- Function: join a quad-bike wheel to a rover's drive shaft.
- Shaft: 25 mm diameter with an 8 × 7 × 28 key, 4 mm deep in the shaft. Its inner stop is a 30 mm ring, whose face is the datum.
- The 25 mm seat ends 32 mm outboard of the datum. An M20 nut with a 37 mm washer then clamps the hub against the ring.
- Wheel: 4 mm steel disc, seated 29 mm outboard, with a 60 mm pilot bore and four M10 fixings on a 110 mm circle. Its nuts go on from outside.
- Inboard neighbour: a fixed housing, 66 mm across, ending 3 mm before the datum.
- Torque: 100 N m rated, 188 N m peak, reversing. Side load: 1,520 N at the tyre's 241.5 mm radius.
- Wet ground and grit. Yearly need: 80.

The key decides the material. At 188 N m it pushes with 15 kN on a flank of 3 × 20 mm, which is 250 MPa; at rated torque it is 133 MPa. 6061-T6 aluminium yields at about 275 MPa and would soon work loose under reversing load. C45 bar this thick also yields at about 275 MPa, but it is three times as stiff and about twice as hard, so its keyway wears far less. The hub is turned from bar and zinc-plated.

It is 35 mm long. That is 3 mm more than the shaft's seat, so the nut bears on the hub and not on the shaft's step.

The 136 mm flange is 10 mm thick and tapped M10. Screws enter from behind and stand out as studs, so the wheel hangs on them while its nuts are fitted. A 59.9 mm pilot, 6 mm long, centres the 4 mm disc. Behind the flange the body is 45 mm across, which leaves about 7 mm of wall over the keyway.

CAD program (build123d, mm):

```python
"""Hub. Its z runs outboard along the axle; the datum, the face of the 30 mm ring, lies at z = 131."""

import math
from build123d import *

LEAD = 0.5
TRACK = 640
STUD_PCD, PILOT_D = 110, 60  # 4 x 110 quad wheel
BODY_HALF = 170
KEY_8 = (8, 7, 28, 4)
SHAFT_D = 25
OUTER_Z = 119
RUNNER_L = 12
WHEEL_Z = TRACK / 2 - BODY_HALF
HUB_START, HUB_D, HUB_FLANGE, HUB_FLANGE_T, HUB_PILOT_L = OUTER_Z + RUNNER_L, 45, 136, 10, 6
HUB_FACE = WHEEL_Z + HUB_FLANGE_T
HUB_END = HUB_FACE + HUB_PILOT_L


def circle_of(radius, count, start):
    return [(radius * math.cos(math.radians(start + k * 360 / count)), radius * math.sin(math.radians(start + k * 360 / count))) for k in range(count)]


WHEEL_STUDS = circle_of(STUD_PCD / 2, 4, 45)


def stepped(start, *steps):
    """Half outline (radius, z) of round steps (diameter, up to z, chamfer at its start, chamfer at its end), from z = start upward.
    A chamfer lies below the step's diameter on a shaft, and is given negative in a bore."""
    points = []
    for d, end, first, last in [(*step, 0, 0)[:4] for step in steps]:
        points += [(d / 2 - first, start), (d / 2, start + abs(first))] if first else [(d / 2, start)]
        points += [(d / 2, end - abs(last)), (d / 2 - last, end)] if last else [(d / 2, end)]
        start = end
    return points


HUB_OUT = stepped(HUB_START, (HUB_D, WHEEL_Z, 1), (HUB_FLANGE, HUB_FACE, 1, 1), (PILOT_D - 0.1, HUB_END, 0, 1))
HUB_IN = stepped(HUB_START, (SHAFT_D, HUB_END, -LEAD))


def section(outside, inside=None):
    """The half section of a round piece, ready to revolve about z."""
    inside = inside or [(0, outside[0][1]), (0, outside[-1][1])]
    with BuildSketch(Plane.XZ) as half:
        with BuildLine():
            Polyline(*outside, *inside[::-1], close=True)
        make_face()
    return half.sketch


def holes(plane, places, d):
    with BuildSketch(plane) as discs:
        with Locations(*places):
            Circle(d / 2)
    return discs.sketch


def keyway_reach(d, key):
    return d / 2 + key[1] - key[3] + 0.3


def hub_keyway(d, z, key):
    with BuildSketch(Plane.XY.offset(z)) as way:
        Rectangle(keyway_reach(d, key), key[0], align=(Align.MIN, Align.CENTER))
    return way.sketch


with BuildPart() as hub:
    revolve(section(HUB_OUT, HUB_IN), Axis.Z)
    extrude(hub_keyway(SHAFT_D, HUB_START, KEY_8), HUB_END - HUB_START, mode=Mode.SUBTRACT)
    extrude(holes(Plane.XY.offset(WHEEL_Z), WHEEL_STUDS, 10), HUB_FLANGE_T, mode=Mode.SUBTRACT)

result = hub.part
```
